- Clamps the inner ring of a thrust bearing on a ball screw's journal and must not work loose.
- Distances count rearward from the bearing's rear face.
- Journal: M8 x 1, up to 9 mm; a coupling hub begins there.
- Inner ring 8 mm bore, 12.5 outside. The seal and outer ring beside it stand still and must not be touched.
- Fixed room round it: 19 mm bore.
- A 3.5 mm hole at 3.7 mm gives radial access for a key; otherwise it is reached only from the rear.
- Turns at up to 3,600 rpm, both ways, with frequent reversals.
- Axial load 120 N, 0.5 kN when the motor stalls.
- 1,000 a year.

If the clamping face is not square to the thread, it bends the journal, so both are cut in one chucking. Free-cutting steel turns cleanly and holds an M8 x 1 thread well.

The nut is 16 mm across, 1.5 mm a side clear of the bore round it, and 6.5 mm long, which leaves 2.5 mm to the coupling hub. A nose of 11.5 mm, 0.8 mm high, touches the inner ring alone and keeps the body of the nut off the seal.

Against loosening there is an M3 cross hole, 3.7 mm from the clamping face, in line with the access hole. A set screw with a brass tip locks the nut there without marking the journal's thread. Two 2 mm holes, 12 mm apart in the rear face, take a pin spanner, since no wrench fits round the nut in its bore. They lie at right angles to the cross hole. The finish is blackened.

The part in CadQuery (millimetres):

```python
"""Locknut."""

import math
import cadquery as cq

BREAK = 0.3
M3 = (3, 0.5)
BEARING_BORE = 8
LOCKNUT_D, LOCKNUT_L, LOCKNUT_NOSE, LOCKNUT_SCREW_AT, LOCKNUT_PINS, LOCKNUT_PIN_D = 16, 6.5, 0.8, 3.7, 12, 2
PIN_DEPTH = 2
COLLAR_D = 11.5


def blind_hole(d, depth, point):
    """A drilled hole from z = 0 down, with its point."""
    tip = depth + d / 2 / math.tan(math.radians(point / 2))
    return (
        cq.Workplane("XZ")
        .polyline([(0, 0), (d / 2, 0), (d / 2, -depth), (0, -tip)])
        .close()
        .revolve(360, (0, 0, 0), (0, 1, 0))
    )


def pin_hole(d):
    """For a pin spanner."""
    return blind_hole(d, PIN_DEPTH, point=118)


nut = (
    cq.Workplane("XY")
    .circle(COLLAR_D / 2)
    .extrude(LOCKNUT_NOSE)
    .faces(">Z")
    .workplane()
    .circle(LOCKNUT_D / 2)
    .extrude(LOCKNUT_L - LOCKNUT_NOSE)
    .faces(">Z")
    .workplane()
    .hole(BEARING_BORE)
)
# the rims of the bore, then those of the outside
nut = nut.edges(cq.selectors.RadiusNthSelector(0)).chamfer(BREAK)
nut = nut.edges(cq.selectors.RadiusNthSelector(-1)).chamfer(BREAK)

for x in (-LOCKNUT_PINS / 2, LOCKNUT_PINS / 2):
    nut = nut.cut(pin_hole(LOCKNUT_PIN_D).translate((x, 0, LOCKNUT_L)))

screw_hole = (
    cq.Workplane("XZ", origin=(0, LOCKNUT_D / 2, LOCKNUT_SCREW_AT))
    .circle(M3[0] / 2)
    .extrude(LOCKNUT_D / 2)
)

result = nut.cut(screw_hole)
```
